We need the floor panel that carries the power electronics on the left of a wheeled robot. Datum: middle of the robot's deck, at road level, x left, y rearward, z up.

- It hangs under a steel sill: underside at z 75, x 104 to 124, M5 threads at x 117, y -155, -10 and 135.
- On its top stand a motor driver, M4 screws at (203, -161) and (203, -23); a fuse, M4 at (140, 87) and (140, 149); a contactor, M4 at (226, 89) and (226, 147); and a circuit board on M3 studs at (134, -9), (254, -9), (134, 71) and (254, 71).
- The M4 screws reach 5 mm below the units' flanges, the studs 4 mm.
- The units weigh about 1 kg; allow shocks of 5 g.
- A middle panel ends at x 104, and at x 116 beyond y -174 and 158. The wheels sweep to y -183 and 163. Nothing may hang below z 66.

It gets wet and gritty, and comes off downward with everything aboard. 110 a year.

Everything here is a flat face with threads, so a flat plate does the job: mild steel, laser-cut, then tapped and countersunk, and painted black against the wet.

It measures 157 x 328 mm with 8 mm corners. That leaves 1 mm to the middle panel beside it, 2 mm at its ends, and 7 mm or more to the wheels' sweep.

The threads set the thickness. At 5 mm an M4 screw gets seven turns and ends flush below, so no nuts are needed on the road side. Strength asks for less. Plate and units weigh about 3 kg, and at 5 g they pull 147 N, about 73 mm outside the line of the sill's screws, where the plate bends most. That is 10.7 N m on a section of 1,227 mm³, less the three countersinks, or 9 MPa.

Three M5 countersunk screws go up into the sill. Their cones are about 2.9 mm deep, so the heads lie flush and nothing hangs below the plate at z 70. All ten holes for the units are tapped through, so the panel can be fitted out on the bench.

The part in CadQuery (millimetres):

```python
"""Left tray. x and y run from the brief's datum; z = 0 is the plate's underside, 70 mm above the road."""

import cadquery as cq

FRONT_AXLE, REAR_AXLE = -310, 290
FRAME_Y = (FRONT_AXLE + REAR_AXLE) / 2
PLATE = 5
WEB_X = 104
WING_SCREWS = [(117, y) for y in (-145, 0, 145)]
WING_X = 262
WING_Y = (-172, 156)
# place and screw spacing of each box on this tray
BOXES = {"Wheel driver": ((203, -92), 138),
         "Main fuse": ((140, 118), 62),
         "Contactor": ((226, 118), 58)}
POWER_BOARD_AT = (194, 31)
POWER_BOARD_HOLES = (120, 80)

BOX_SCREWS = [(x, y + s * screws / 2) for (x, y), screws in BOXES.values() for s in (-1, 1)]
TRAY_SCREWS = [(x, FRAME_Y + y) for x, y in WING_SCREWS]
TRAY_HOLE = 5.5  # clearance for an M5
TRAY_SINK = 11.2  # head of an ISO 10642 M5

plate = (
    cq.Workplane("XY")
    .center((WING_X + WEB_X + 1) / 2, sum(WING_Y) / 2)
    .rect(WING_X - WEB_X - 1, WING_Y[1] - WING_Y[0])
    .extrude(PLATE)
    .edges("|Z").fillet(8)
)

# tray screws, sunk into the underside, where the workplane's y runs along -y
plate = (
    plate.faces("<Z").workplane(origin=(0, 0, 0))
    .pushPoints([(x, -y) for x, y in TRAY_SCREWS])
    .cskHole(TRAY_HOLE, TRAY_SINK, 90)
)

# box screws
plate = plate.faces(">Z").workplane(origin=(0, 0, 0)).pushPoints(BOX_SCREWS).hole(4)

# power board feet
plate = (
    plate.faces(">Z").workplane(origin=(0, 0, 0))
    .center(*POWER_BOARD_AT)
    .rarray(*POWER_BOARD_HOLES, 2, 2)
    .hole(3)
)

result = plate
```
